We need 300 brackets a year to carry a microplate tray out in front of a lifting carriage, where spilt sample may be wiped off with water or 70% isopropanol. From the centre of the front face of the carriage's nut block, which is 27 mm wide and 30 high with M3 screw positions 10 mm to each side, above and below, the tray's underside has a slot 40.2 mm wide and 8 deep with its ceiling 21.65 mm up; M3 threads in that ceiling lie 33.4 and 83.4 mm forward, at 13.3 mm left and 12.7 mm right. The bracket must square the tray in the slot and carry 20 N at 63 mm forward, and at the lowest position a fixed plate lies 22.7 mm below the datum.

The tray sits higher than the carriage and well in front of it, so the part is an L: a leg against the nut block and an arm under the tray. I mill it from acetal, which stands water and isopropanol and is strong enough here.

Leg and arm are both 8 mm thick. The highest stress is in the leg at its upper screws, where two 3.4 mm holes leave 33.2 mm of width: 20 x (63 - 4) x 6 / (33.2 x 8²) = 3.3 MPa, a small part of what acetal bears.

The arm is 40 mm wide, so it has 0.1 mm of play on each side of the slot and squares the tray without dowels. It is 92 mm long and reaches past the front screws by 8.6 mm. Its underside clears the heads of the leg's upper screws by 0.9 mm.

The leg ends 15 mm below the datum, level with the nut block, and stays 7.7 mm above the fixed plate.

CAD program (CadQuery, mm):

```python
"""Tray block."""

import cadquery as cq

CLEAR = {2: 2.4, 2.5: 2.9, 3: 3.4, 4: 4.5, 5: 5.5, 6: 6.6}  # clearance holes, by thread

BASE_Z = 20
PLATE_T = 8
BASE_TOP = BASE_Z + PLATE_T
CHIP_Y = 174
CHIP_Z = 225
SIPPER_Y = -16
SIPPER_L = 25
CARRIAGE_L = 45.4
CARRIAGE_BOLTS = (20, 20)
BLOCK_L = 30
BLOCK_TOP = 37
PLATE, PLATE_H, WELL_DEPTH, WELL_PITCH = (127.76, 85.48), 14.35, 11, 9  # SBS plate, 96 wells
NEST = (128.4, 86.2)
TRAY_FLOOR = 12
ARM_X = 20
PLATE_X, PLATE_Y, REACH = -WELL_PITCH / 2, CHIP_Y + SIPPER_Y + 3.5 * WELL_PITCH, 124  # well H7 stands under the sipper
STAGE_Y, BED_Z = PLATE_Y + REACH, BASE_TOP + BLOCK_TOP
FOOT_Z = BED_Z + PLATE_T + BLOCK_TOP
UPRIGHT_Y = -24
SIP_LIFT = 22
NEST_Z = CHIP_Z - SIPPER_L - 0.3 - (PLATE_H - WELL_DEPTH) - SIP_LIFT  # raised by SIP_LIFT, the well's floor is 0.3 below the sipper's tip
ARM = cq.Vector(PLATE_X, STAGE_Y + UPRIGHT_Y - BLOCK_TOP, FOOT_Z + PLATE_T + CARRIAGE_L / 2)
NEST_AT = cq.Vector(PLATE_X - (NEST[0] - PLATE[0]) / 2, PLATE_Y - (NEST[1] - PLATE[1]) / 2, NEST_Z)  # the plate lies against the right and rear walls
TRAY_BOLTS = (26, 50)
TRAY_SEATS = NEST_AT + cq.Vector(0, 5, -TRAY_FLOOR) - ARM  # the middle of the tray's bolts

top = NEST_Z - TRAY_FLOOR - ARM.z
result = (
    cq.Workplane("YZ")
    .polyline([
        (0, -BLOCK_L / 2),
        (0, top),
        (-92, top),
        (-92, top - PLATE_T),
        (-PLATE_T, top - PLATE_T),
        (-PLATE_T, -BLOCK_L / 2),
    ])
    .close()
    .extrude(ARM_X, both=True)
    .faces(">Y").workplane(origin=(0, 0, 0))
    .rarray(*CARRIAGE_BOLTS, 2, 2)
    .hole(CLEAR[3])
    .faces(">Z").workplane(origin=TRAY_SEATS.toTuple())
    .rarray(*TRAY_BOLTS, 2, 2)
    .hole(CLEAR[3])
)
```
